- When a robot tool is knocked sideways, its stem rocks on this ring, which sits in the sensor's aluminium cover.
- Datum: the cover's outer face, heights inward. The cover has an M72×1 thread from 0 to 7 mm, then a flat step facing inward.
- From 7 mm up, a hardened ring with a 76.6 mm bore surrounds the space.
- At full air pressure, which presses the stem into its seat with 4,728 N, the stem's flat shoulder rests at about 10 mm, varying from unit to unit, and must then clear this ring by 0.01 mm. It rocks at 35.1 mm radius, by up to 10°.
- The stem's neck passes through: 64.7 mm diameter at the shoulder, 60.4 mm at the datum.
- Load: 4,728 N toward the outer face, at one point of the edge, in such a collision. Greased.
- Tightened to 40 N·m from inside or outside the cover.
- Yearly need: 600.

The load comes down on one point, so it should go into the cover through a face and not through a fine thread. A 3 mm flange, 76.2 mm across, lies on the cover's step; 5 mm of M72×1 thread, with a 2 mm relief behind it, only clamps.

I turn the ring from 42CrMo4 hollow bar. Only the rocking face is induction hardened, which keeps the thread round. That face is flat across the 35.1 mm contact radius and is ground last, to suit each stem as it sits at full air pressure, because 0.01 mm cannot be held by adding up tolerances. Without air the stem sits over 0.02 mm higher, and a ring ground to that height would hold it off its seat.

The 66 mm bore leaves 0.66 mm a side round the neck at its widest.

Four 1.2 mm holes in the outer end take a pin spanner. At 34.3 mm radius, 40 N·m puts 292 N on each pin.

The model, in CadQuery:

```python
"""Clearance ring."""

import cadquery as cq

MOUNT_ANGLE = 70
BOSS_H = 20
RING_M = 72
SEAT_DEPTH = 13
RING_ID = 66
RING_H = 10
RING_FLANGE_D = 76.2
RING_RELIEF = 2
RING_FLANGE_T = RING_H - BOSS_H + SEAT_DEPTH
RING_THREAD_L = RING_H - RING_FLANGE_T - RING_RELIEF
RING_ROOT_R, RELIEF_R = RING_M / 2 - 0.7, 0.5
SPANNER_R, SPANNER_D, SPANNER_DEPTH = 34.3, 1.2, 2.5
RING_OUTSIDE = [(RING_ROOT_R, 0), (RING_M / 2, 0.7), (RING_M / 2, RING_THREAD_L), (RING_ROOT_R, RING_THREAD_L, RELIEF_R),
                (RING_ROOT_R, RING_H - RING_FLANGE_T, RELIEF_R), (RING_FLANGE_D / 2, RING_H - RING_FLANGE_T), (RING_FLANGE_D / 2, RING_H, 0.5)]
RING_INSIDE = [(RING_ID / 2, RING_H, 1.2), (RING_ID / 2, 0.3), (RING_ID / 2 + 0.3, 0)]


def outline(corners):
    """A closed sketch through corners (u, v) or (u, v, radius)."""
    points = [c[:2] for c in corners]
    sketch = cq.Sketch().polygon(points + points[:1])
    for u, v, *radius in corners:
        if radius:
            sketch = sketch.reset().vertices(cq.NearestToPointSelector((u, v, 0))).fillet(radius[0])
    return sketch.reset()


ring = (
    cq.Workplane("XZ")
    .placeSketch(outline(RING_OUTSIDE + RING_INSIDE))
    .revolve(360, (0, 0, 0), (0, 1, 0))
)
spanner_holes = (
    cq.Workplane("XY")
    .polarArray(SPANNER_R, MOUNT_ANGLE, 360, 4)
    .circle(SPANNER_D / 2)
    .extrude(SPANNER_DEPTH)
)

result = ring.cut(spanner_holes)
```
